A 17 g motor sits loose in the neck of a plastic gearbox. I need something that keeps it there through knocks and tugs on its wires, and that can be put on and taken off by hand.

Work from the motor's rear face and its axis. A round boss, 10 mm across and 2 high, stands on that face. The neck is split into two halves along the motor, and each half has an outer flat 9 mm from the axis. On each flat, a lug 2.4 long, 3.6 wide and 1.8 high offers its front edge 20.7 mm ahead of the rear face.

On one of those sides two solder tabs stand 5.5 mm either side of the centre line, 1.5 mm ahead of the rear face. A capacitor lies between them, its outside 8.85 mm from the axis. Stay clear of all three. 20,000 a year.

A stirrup over the motor's end, hooked on both lugs, holds the motor in. It has to stretch over the lugs and stay tight, so it is moulded in TPU, 1 mm thick.

The windows' bearing edges lie 20.3 mm from the motor's rear face and the lugs at 20.7. The strap therefore sits stretched by 0.4 mm, or 2 %, which takes up the play.

The legs are 7 mm wide. That passes between the solder tabs with 1.8 mm to spare on each side, and leaves 1.5 mm of band beside each 3.9 mm window. Their inner faces, 9 mm from the axis, just clear the capacitor.

A band of 7 mm can't surround the motor's 10 mm boss, so the end widens to a disc of 13.6 mm with a 10.2 mm hole. Past each window the leg runs on for 2.9 mm, as a tab to pull.

The part in CadQuery (millimetres):

```python
"""Motor strap. A stirrup over the motor's end cap: z along the motor, from the cap's face."""

import cadquery as cq

CASE_REAR = 24
NECK_W = 18
LUG_X = 29.5
LUG = (2.4, 3.6, 1.8)
MOTOR_L = 25
MOTOR_TAIL = (10, 2)
STRAP_T = 1
STRAP_W = 7
STRAP_END_W = 13.6
STRAP_STRETCH = 0.4
STRAP_WINDOW = (LUG[0] + 0.2, LUG[1] + 0.3)
STRAP_LEG = CASE_REAR + MOTOR_L - (LUG_X - LUG[0] / 2) + 2.5
STRAP_WINDOW_Z = 2.5 + STRAP_STRETCH - STRAP_LEG + STRAP_WINDOW[0] / 2

inside = (
    cq.Workplane("XY", origin=(0, 0, -STRAP_LEG))
    .box(NECK_W, STRAP_W, STRAP_LEG, centered=(True, True, False))
    .edges("|Y and >Z")
    .fillet(1.2)
)
end = cq.Workplane("XY").circle(STRAP_END_W / 2).extrude(STRAP_T)
window = cq.Workplane("XY", origin=(0, 0, STRAP_WINDOW_Z)).box(
    2 * NECK_W, STRAP_WINDOW[1], STRAP_WINDOW[0]
)

strap = (
    cq.Workplane("XY", origin=(0, 0, -STRAP_LEG))
    .box(NECK_W + 2 * STRAP_T, STRAP_W, STRAP_LEG + STRAP_T, centered=(True, True, False))
    .edges("|Y and >Z")
    .fillet(1.2 + STRAP_T)
    .cut(inside)
    .union(end)
    .faces(">Z")
    .workplane(origin=(0, 0, 0))
    .hole(MOTOR_TAIL[0] + 2 * 0.1)
    .cut(window)
)

result = strap
```
